A robot's wrist hangs in a fork. One side is held by the reducer, which fixes its position along the axis. The other side needs a pin to turn on, and the cables of the last motor pass through that pin. Datum: the floor of the fork's cheek, measured inward.

- Cheek: 6 mm thick, bored 33 mm, with four M3 threads on a 41.5 mm circle.
- Bearing: 30 × 42 × 7, pressed into the wrist, from 6.5 to 13.5.
- Cables: two leads, 7.5 mm across together, with plugs 12 mm wide and 14 long that must also pass, and a plastic liner.
- Outside the cheek: 54 mm across and 5 mm high is free, screw heads included.
- Radial load about 350 N; the joint swings ±135°.
- 300 a year.

The pin is a short tube with a flange, turned from C45 steel. Journal and pilot are cut in one chucking, because an offset between them would force the wrist out of line with the reducer.

The pilot is 32.98 mm and fills the cheek's bore. The journal is 29.99 mm, so the bearing can slide on it. The step between them ends 0.5 mm short of the bearing. Without that gap, pin and reducer would both fix the wrist along its axis and load each other when it warms.

The bore is 24 mm, which leaves room for a liner and the plugs and a 3 mm wall at the journal. Under 350 N at a lever of 4 mm the bending stress is about 1 MPa.

The flange is 49 mm across and 3 thick. With button heads of 1.65 mm it stands 4.65 mm high, inside the room given.

The model, in CadQuery:

```python
"""Small stub. The floor of the cheek is z = 0 and Z points outward, so what the brief measures inward is negative here."""

import cadquery as cq

LEAD_IN = 0.5
PLAY = 0.02  # of a pilot in its bore
SMALL_IDLE = {"journal": 30, "flange": 49, "pcd": 41.5, "bore": 24}
IDLE_W = 7
STUB_NECK = 6.5
STUB_FLANGE = 3
STUB_FLOAT = 0.5
CLEAR = {2.5: 2.9, 3: 3.4, 4: 4.5, 5: 5.5, 6: 6.6}  # ISO 273 medium


def stub(idle):
    """The hollow pin of a joint's idle side. The bearing floats on it where the reducer locates the joint."""
    neck, journal, end = idle["journal"] + 3 - PLAY, idle["journal"] - PLAY / 2, -STUB_NECK - IDLE_W
    flange = cq.Workplane("XY").circle(idle["flange"] / 2).extrude(STUB_FLANGE).faces(">Z").edges().chamfer(0.3)
    shoulder = cq.Workplane("XY").circle(neck / 2).extrude(STUB_FLOAT - STUB_NECK).faces("<Z").edges().chamfer(0.3)
    pin = cq.Workplane("XY").circle(journal / 2).extrude(end).faces("<Z").edges().chamfer(LEAD_IN)
    return (
        flange.union(shoulder)
        .union(pin)
        .faces(">Z")
        .workplane(origin=(0, 0, 0))
        .hole(idle["bore"])
        .faces(">Z")
        .edges(cq.selectors.RadiusNthSelector(0))
        .chamfer(LEAD_IN)
    )


result = (
    stub(SMALL_IDLE)
    .faces(">Z")
    .workplane(origin=(0, 0, 0))
    .polarArray(SMALL_IDLE["pcd"] / 2, 45, 360, 4)
    .hole(CLEAR[3], STUB_FLANGE + 0.5)
)
```
